- Keeps a ball bearing 608 in its bore while a worm shaft pushes it outward: 364 N at rated torque, 1,160 N when a strong hand meets a jam.
- Datum: the shaft's axis and the floor milled in the aluminium housing, with which the bearing is flush. Angles run anticlockwise, seen from outside.
- Bearing: outer ring from 19 to 22 mm diameter; its shield lies 0.3 mm deeper.
- Turning with the shaft: a nut, 13 mm across flats, up to 4 mm above the floor, then a spur wheel 31 mm across from 4.2 to 8.7 mm.
- An idler pinion, 9.5 mm across, stands on the floor 19.25 mm from the axis at 243°.
- The chamber is round, 79.6 mm across at its floor. Its centre lies 24.6 mm from the axis at 193°.
- It must come off for a change of bearing.
- Greased, inside the closed housing. 3,000 a year.

A flat plate with two screws does this, laser cut from 3 mm S355 and zinc plated.

- **Hole.** 18 mm: it covers the whole outer ring, and leaves 1.5 mm round the nut's corners.
- **Thickness.** 3 mm leaves 1.2 mm under the spur wheel.
- **Ears.** Screw heads would foul the wheel, so the holes lie 21.5 mm out, beyond its rim. At 110° and 290° both ears fit inside the chamber, and the edge passes the idler pinion by 0.7 mm.
- **Strength.** Beside the hole only 2 × 3.5 mm of width is left. Taken as freely supported at the screws, the rated load gives 182 N × 15 mm/10.5 mm³ = 260 MPa, below the 355 MPa yield.

The weak spot is the jam. At 1,160 N the same sum passes yield, so the plate then depends on its ears being clamped flat to the floor. This has to be tested.

CAD program (build123d, mm):

```python
"""Bearing retainer."""

from math import acos, cos, degrees, radians, sin
from build123d import *

RETAINER_R, RETAINER_WAY, RETAINER_T = 21.5, 110, 3


def polar(r, angle):
    return r * cos(radians(angle)), r * sin(radians(angle))


RETAINER_HOLES = [polar(RETAINER_R, RETAINER_WAY + a) for a in (0, 180)]


def retainer_outline(grow=0):
    with BuildSketch() as sketch:
        middle, ear = 12.5 + grow, 4.5 + grow
        lean = degrees(acos((middle - ear) / RETAINER_R))
        Circle(middle)
        for (x, y), way in zip(RETAINER_HOLES, (RETAINER_WAY, RETAINER_WAY + 180)):
            (a, b), (c, d) = polar(1, way - lean), polar(1, way + lean)
            Polygon((middle * a, middle * b), (x + ear * a, y + ear * b), (x + ear * c, y + ear * d), (middle * c, middle * d), align=None)
        with Locations(*RETAINER_HOLES):
            Circle(ear)
    return sketch.sketch


with BuildPart() as part:
    with BuildSketch():
        add(retainer_outline())
        Circle(9, mode=Mode.SUBTRACT)
        with Locations(*RETAINER_HOLES):
            Circle(2.25, mode=Mode.SUBTRACT)
    extrude(amount=RETAINER_T)

result = part.part
```
